A hand-held lab instrument needs a set of push keys that close contacts on its circuit board and spring back by themselves, at 1.5 to 3 N a press. Taking the pad's centre on the board's top face as datum, eight round keys stand at x -12.2, -4.2 and 3.8 by y -9, 0 and 9, except at (3.8, 0); there a rocker covers two points, (3.8, 0) and (11.8, 0). Each of the ten points has a pair of bare pads to be bridged. The panel above has its underside at 2.7 mm and its face at 4.7 mm, with holes of 5.4 mm and a 5.4 x 13.4 slot; a rib under it, 33.8 x 26.8 outside and 1 mm wide, ends 0.8 mm above the board and can clamp the part. Gloved fingers use it, it is wiped with 70% ethanol, and 3,000 are needed a year.

Ten contacts that return by themselves suit one piece of silicone, compression moulded, with no separate springs. A mat of 34 x 27 x 1 mm joins the keys. The panel's rib squeezes its edge from 1.0 to 0.8 mm, which holds it without fasteners.

Each key stands on a sloping web about 0.55 mm thick, which buckles under the finger and gives the click. Below the key hangs a pip 3 mm across that ends 0.7 mm above the board, so 0.7 mm is the travel. The pips are printed with conductive carbon ink after moulding and bridge the pads. The rocker has two pips under one cap.

Channels 2 mm wide and 0.3 mm deep in the mat's underside join all nine hollows under the keys. Without them the air there has no way out. A press sweeps about 20 of the 37 mm³ in a round key's hollow; trapped, that air more than doubles its pressure and adds about 3 N, and if it leaks out under the mat, the key can stay sucked down. The shared air, some 400 mm³, adds less than 0.2 N at a round key. The channels run only from hollow to hollow and end inside the rib, so the clamped edge stays whole.

The keys are 5 mm across, which leaves 0.2 mm all round in the panel. They rise to 6.7 mm, 2 mm proud of the face, so a gloved finger finds them. A slight taper and a 1 mm round at the top help them out of the mould.

The part in build123d (millimetres):

```python
"""Keypad. z is up from the board's top face; the pad's centre is at x 46.2, y 0.

BOARD_Y and KEY_TOP are heights in the instrument, from a zero 15.9 mm below the board's top face.
"""

from build123d import *

BOARD_Y = 14.7
BOARD_T = 1.2
PIP_D = 3  # each key's pip is printed with conductive carbon ink, and bridges two pads
KEYS = [(x, z) for x in (34, 42, 50) for z in (-9, 0, 9) if (x, z) != (50, 0)]
ROCKER, KEY_D, KEY_TOP, KEY_TRAVEL, MAT_T, MAT = [(50, 0), (58, 0)], 5, 22.6, 0.7, 1, (46.2, 34, 27)
AIR_W, AIR_DEEP = 2, 0.3  # channels in the mat's underside, through which the keys share their air


def key_plan(grow):
    """Outlines of the keys and the rocker."""
    with BuildSketch() as plan:
        with Locations(*KEYS):
            Circle(KEY_D / 2 + grow)
        with Locations(((ROCKER[0][0] + ROCKER[1][0]) / 2, 0)):
            SlotCenterToCenter(ROCKER[1][0] - ROCKER[0][0], KEY_D + 2 * grow)
    return plan.sketch


def key_hollows():
    with BuildPart() as hollows:
        extrude(key_plan(1.2), 1.4, taper=42)
    return hollows.part


with BuildPart() as keypad:
    with BuildSketch(), Locations((MAT[0], 0)):
        RectangleRounded(*MAT[1:], 4)
    extrude(amount=MAT_T)
    extrude(key_plan(1.1).moved(Pos(0, 0, MAT_T)), 1, taper=45)  # webs
    extrude(key_plan(0).moved(Pos(0, 0, MAT_T)), KEY_TOP - BOARD_Y - BOARD_T - MAT_T, taper=1)
    fillet(keypad.edges().group_by(Axis.Z)[-1], 1)
    add(key_hollows(), mode=Mode.SUBTRACT)
    (x0, y0), (x1, y1) = KEYS[0], KEYS[-1]
    with Locations(((x0 + x1) / 2, 0)):  # air channels: one along the middle row, and one along each column
        Box(x1 - x0, AIR_W, 2 * AIR_DEEP, mode=Mode.SUBTRACT)
    with Locations(*[(x, 0) for x, y in KEYS if y == y1]):
        Box(AIR_W, y1 - y0, 2 * AIR_DEEP, mode=Mode.SUBTRACT)
    with Locations(*[(x, y, KEY_TRAVEL) for x, y in KEYS + ROCKER]):
        Cylinder(PIP_D / 2, 1, align=(Align.CENTER, Align.CENTER, Align.MIN))

result = keypad.part
```
